Cords of many sizes enter our outdoor connector through one gland. This is the outermost of its nested seals. Alone it must seal and grip a cord of 14.5 to 18.5 mm; for thinner cords it holds up to three inner sleeves.

Distances in mm run rearward from the gland's seat, a flat face with a 19.5 hole, in a bore of 27.5.

- Collet: bore 24, from 4 to 24.5 once tightened. Its front face presses forward until a shoulder stops it at 4. Its fingers close by up to 2.9 a side.
- Inner sleeves: the largest is 18.5 outside. Each has a flange 22 across and 1 thick, stacked from the seat, and the flanges must stay trapped.

The electrician tightens the gland to 4 N m. The cord must then hold against a 100 N pull, and the entry must meet IP67 in rain and mud. Plan for 50,000 a year.

The bushing has two seals to make, one on the seat and one on the cord. I compression mould it in chloroprene of 45 Shore A, soft enough to close on the jacket and durable outdoors. The flash is kept off both.

The flange is 27 mm across and 5 mm thick. The collet stops 4 mm from the seat, so the rubber is squeezed by a fifth and no more.

A recess 22.5 mm across and 3 mm deep takes the three inner flanges. The collet presses outside it, on rubber that is solid down to the seat.

The body is 24 mm outside with an 18.5 mm bore, a wall of 2.75 mm. On a 14.5 mm cord it closes 2 mm a side, within the fingers' 2.9 mm. It ends 0.5 mm short of the collet, so the fingers reach past its end.

I estimate 190 N of pressure on the cord. At a friction of 0.6 this holds about 110 N, still to be tested, and only with dry rubber.

The model, in CadQuery:

```python
"""Cable bushing. Its front face lies on the seat at z = 0, and rearward is -z."""

import cadquery as cq

PLAY = 0.25
CABLE_BORES = 18.5, 14.5, 11.5, 9  # each bushing closes to the next one's bore, the last to 7.5
BUSH_R = 12
BUSH_L = 24
BUSH_FLANGE_R = 13.5
BUSH_FLANGE = 5
INNER_FLANGE_R, INNER_FLANGE, INNERS = 11, 1, len(CABLE_BORES) - 1

bore_r, recess = CABLE_BORES[0] / 2, -INNERS * INNER_FLANGE
result = (
    cq.Workplane("XZ")
    .polyline([
        (bore_r, recess), (INNER_FLANGE_R + PLAY, recess), (INNER_FLANGE_R + PLAY, 0), (BUSH_FLANGE_R, 0),
        (BUSH_FLANGE_R, -BUSH_FLANGE), (BUSH_R, -BUSH_FLANGE), (BUSH_R, 0.4 - BUSH_L), (BUSH_R - 0.4, -BUSH_L),
        (bore_r, -BUSH_L),
    ])
    .close()
    .revolve(360, (0, 0, 0), (0, 1, 0))
)
```
